Each stator slot of our servo motor needs a closure that keeps the wires in and insulates them from the tooth tips.

Radii are from the shaft axis. The bore is at 24.5 mm and the slot's mouth is 2 mm wide. Sloping tooth shoulders lead from the mouth at 25.2 mm to the full slot at 26 mm, where it is 4.9 mm wide; it widens outward by 10° a side. A liner 0.25 mm thick covers the sides from 26.1 mm outward. The stack is 56 mm long, and the liner stands 3 mm out at each end.

The closure goes in lengthwise together with the coil, and resin fixes it afterwards. It must not reach the bore. The phases run from a 400 V amplifier. The winding is expected at 100 °C, and a thermostat cuts out at 120 °C. With 18 slots in each of 3,000 motors, that makes 54,000 a year.

The weak place is where closure and liner meet, since a wire could slip through to the tooth. A flat strip would only butt against the liner. I fold the strip into a cup instead: its bottom sits on the tooth shoulders at a radius of 25.6 mm, and its sides run up inside the liner to 29.4 mm, a lap of 3.3 mm.

The material, entered as PET, is an NMN laminate of polyester film between aramid papers, 0.35 mm thick, good to 155 °C and so above the thermostat's 120 °C. At 54,000 a year it is cut on a steel-rule die and cupped hot over a form.

The sides lean out by 10° with the slot, so the cup is 4.3 mm wide at the bottom and 5.6 mm at the top. Bend corners are 0.7 mm outside. It is 62 mm long, level with the liner's ends, which keeps 3 mm of insulation beyond the iron. The bottom stays 1.1 mm behind the bore.

The model, in CadQuery:

```python
"""Slot wedge."""

from math import cos, radians, tan
import cadquery as cq

SHEET, SHEETS = 0.5, 112
STACK = SHEET * SHEETS
SLOTS = 18
TOOTH_W = 4.2
LINER_T, LINER_OVER = 0.25, 3
WEDGE_T, WEDGE_FROM, WEDGE_TO, WEDGE_CORNER = 0.35, 25.6, 29.4, 0.7  # a cup that seats on the tooth shoulders and laps 3.3 inside the liner


def slope(length, angle):
    return length * tan(radians(angle))


def slot_half_width(r, inset=0):
    """Teeth have parallel sides, so a slot widens outward."""
    return slope(r, 180 / SLOTS) - (TOOTH_W / 2 + inset) / cos(radians(180 / SLOTS))


def both_sides(side):
    return [*[(x, -y) for x, y in side], *reversed(side)]


def wedge_room(skin, r_to):
    """What is left of the lined slot's top inside a skin of that thickness."""
    return (
        cq.Workplane("XY", origin=(0, 0, -STACK / 2 - LINER_OVER))
        .polyline(both_sides([(r, slot_half_width(r, LINER_T + skin)) for r in (WEDGE_FROM + skin, r_to)]))
        .close()
        .extrude(STACK + 2 * LINER_OVER)
        .edges("|Z")
        .edges("<X")
        .fillet(WEDGE_CORNER - skin)
    )


wedge = wedge_room(0, WEDGE_TO).cut(wedge_room(WEDGE_T, WEDGE_TO + 1))

result = wedge
```
